- Fills the 20 mm between a gearbox and the steel arm that carries it, on a wheeled carrier.
- Datum: middle of the joint, x along the vehicle, y up.
- Four M10 screws pass through at x = ±20, y = ±22, from the arm into the gearbox.
- Two 8 mm dowels, fixed in the gearbox at x = 0, y = ±30, pass through into the arm. Their distance may differ by up to 0.08 between gearboxes, and any gearbox must fit.
- The joint carries a twist of 260 N m about its axis and 2 kN across it.
- A round wheel guard comes to x = -41.
- Splashed from the floor.
- 120 wanted each year.

The joint holds by friction, so this piece must be stiff, flat and solid under every screw. The screws sit 29.7 mm from the middle. The twist asks 260 / (4 × 0.0297) = 2.2 kN of each, and the side load another 0.5 kN. At a friction of 0.15 that takes 18 kN of clamping in each screw, so I leave no hollow between the faces.

It is a 68 × 80 mm block with 8 mm corners, which keeps 7 mm from the guard. Stainless 304 plate of 20 mm gives the thickness without milling the faces, and stands the splashing. The blank is laser-cut, and its holes are drilled in a jig.

The screw holes are 11 mm. The dowel holes are reamed to 8.1, which takes up the difference in the dowels' distance. The dowels therefore place the gearbox, and the screws hold it.

The model, in FreeCAD:

```python
"""Rocker spacer. The middle of the joint is at x = 148, y = 100 here: x counts from the drive wheel's axis, y from the floor. z = 0 lies on the gearbox."""

import FreeCAD as App
import Part
from FreeCAD import Vector

WHEEL_D = 200
ROCKER_T = 20
ROCKER_R = 8
HEAD_X = 148
HEAD = (68, 80)
HEAD_SCREWS = (40, 44)
HEAD_DOWELS = (0, 60)
HEAD_DOWEL_HOLE = 8.1  # H7 in rocker and spacer: on m6 dowels it takes up 0.08 in their distance, so that any drive unit fits any rocker
CLEAR = {3: 3.4, 4: 4.5, 5: 5.5, 6: 6.6, 8: 9, 10: 11}


def grid(span, centre=(0, 0)):
    """The corners of a rectangle of screws, or its two ends if it has no width."""
    return sorted({(centre[0] + i * span[0] / 2, centre[1] + j * span[1] / 2) for i in (-1, 1) for j in (-1, 1)})


ROCKER_SCREWS, ROCKER_DOWELS = (grid(span, (HEAD_X, WHEEL_D / 2)) for span in (HEAD_SCREWS, HEAD_DOWELS))


def head_holes():
    screws = [Part.makeCylinder(CLEAR[10] / 2, ROCKER_T + 2, Vector(x, y, -1)) for x, y in ROCKER_SCREWS]
    dowels = [Part.makeCylinder(HEAD_DOWEL_HOLE / 2, ROCKER_T + 2, Vector(x, y, -1)) for x, y in ROCKER_DOWELS]
    return screws + dowels


spacer = Part.makeBox(*HEAD, ROCKER_T, Vector(HEAD_X - HEAD[0] / 2, WHEEL_D / 2 - HEAD[1] / 2, 0))
upright = [e for e in spacer.Edges if e.BoundBox.ZLength > ROCKER_T / 2]
spacer = spacer.makeFillet(ROCKER_R, upright)
spacer = spacer.cut(head_holes())

result = spacer
Part.show(result)
```
